The first gear stage of a robot's turning base needs its pinion, 20 a year.
- Motor shaft: 14 diameter with a 5 mm key, 27.5 long from its shoulder, M5 thread in the end. A 20 mm washer there draws the pinion to the shoulder.
- Mating wheel: 88 teeth, module 1.5, pressure angle 20°, hardened, centre distance 81. Its teeth lie from 16 to 27 mm from the shoulder.
- Peak torque 5.8 Nm in both directions, up to 3,600 rpm.
- It runs in grease, in a closed housing.
- Flanks can't be ground.

Centre distance and module leave 2 × 81 / 1.5 − 88 = 20 teeth, enough to avoid undercut at 20°.

The tooth force is 5.8 / 0.015 = 387 N. On 11 mm of face that presses the flanks with about 570 MPa, too much for soft steel over a long life. I take 16MnCr5, turned, hobbed and case-hardened: hard flanks over a tough core. Hardening moves the teeth slightly, and as they aren't ground, each is cut 0.08 mm thinner.

The pinion is 28 long, half a millimetre more than the shaft, so the washer clamps the pinion and not the shaft's end. I cut the teeth over the full length, as a hob can run straight through. The wheel uses only the outer part.

Between the keyway's corners and the tooth roots 3.5 mm of steel remains.

The model, in CadQuery:

```python
"""J1 pinion."""

import math
import cadquery as cq

LEAD_IN = 0.5


class Gear:
    def __init__(self, module, teeth, z0, z1):
        self.module = module
        self.teeth = teeth
        self.z0 = z0
        self.z1 = z1

    @property
    def r(self):
        return self.module * self.teeth / 2

    @property
    def tip(self):
        return self.module * (self.teeth + 2)

    @property
    def backlash(self):
        return 0.05 + 0.02 * self.module  # room for the hardening, as the flanks are not ground


J1_PINION = Gear(1.5, 20, 0, 28)


def turned(gear, bore):
    """The bored blank, with a lead-in on every corner; its outer cones run on past the tooth tips."""
    r, b = gear.tip / 2, bore / 2
    return (
        cq.Workplane("XZ")
        .polyline([
            (b + LEAD_IN, gear.z0),
            (r - LEAD_IN, gear.z0),
            (r + LEAD_IN, gear.z0 + 2 * LEAD_IN),
            (r + LEAD_IN, gear.z1 - 2 * LEAD_IN),
            (r - LEAD_IN, gear.z1),
            (b + LEAD_IN, gear.z1),
            (b, gear.z1 - LEAD_IN),
            (b, gear.z0 + LEAD_IN),
        ])
        .close()
        .revolve(360, (0, 0, 0), (0, 1, 0))
    )


def toothed(gear):
    """A 20 degree involute wheel, with a tooth on +x."""
    angle = math.radians(20)
    base, root, tip = gear.r * math.cos(angle), gear.r - 1.25 * gear.module, gear.tip / 2
    middle = (base + tip) / 2

    def point(r, tooth, side):
        a = math.acos(min(base / r, 1))
        half = (math.pi * gear.module / 2 - gear.backlash) / (2 * gear.r) + math.tan(angle) - angle - math.tan(a) + a
        turn = math.tau * tooth / gear.teeth + side * half
        return r * math.cos(turn), r * math.sin(turn)

    section = cq.Workplane("XY", origin=(0, 0, gear.z0)).moveTo(*point(root, 0, -1))
    for k in range(gear.teeth):
        if k:
            section = section.lineTo(*point(root, k, -1))
        section = (
            section.lineTo(*point(base, k, -1))
            .threePointArc(point(middle, k, -1), point(tip, k, -1))
            .lineTo(*point(tip, k, 1))
            .threePointArc(point(middle, k, 1), point(base, k, 1))
            .lineTo(*point(root, k, 1))
        )
    return section.close().extrude(gear.z1 - gear.z0)


def key_top(shaft, key):
    """From the axis to the floor of a DIN 6885 keyway in the hub."""
    return shaft / 2 + {3: 1.4, 4: 1.8, 5: 2.3, 6: 2.8, 8: 3.3}[key]


def keyway(shaft, key, z0, z1):
    return cq.Workplane("XY", origin=(0, 0, z0)).box(
        key_top(shaft, key), key, z1 - z0, centered=(False, True, False)
    )


gear = J1_PINION
bore = 14
key = 5

result = (
    toothed(gear)
    .intersect(turned(gear, bore))
    .cut(keyway(bore, key, gear.z0, gear.z1))
)
```
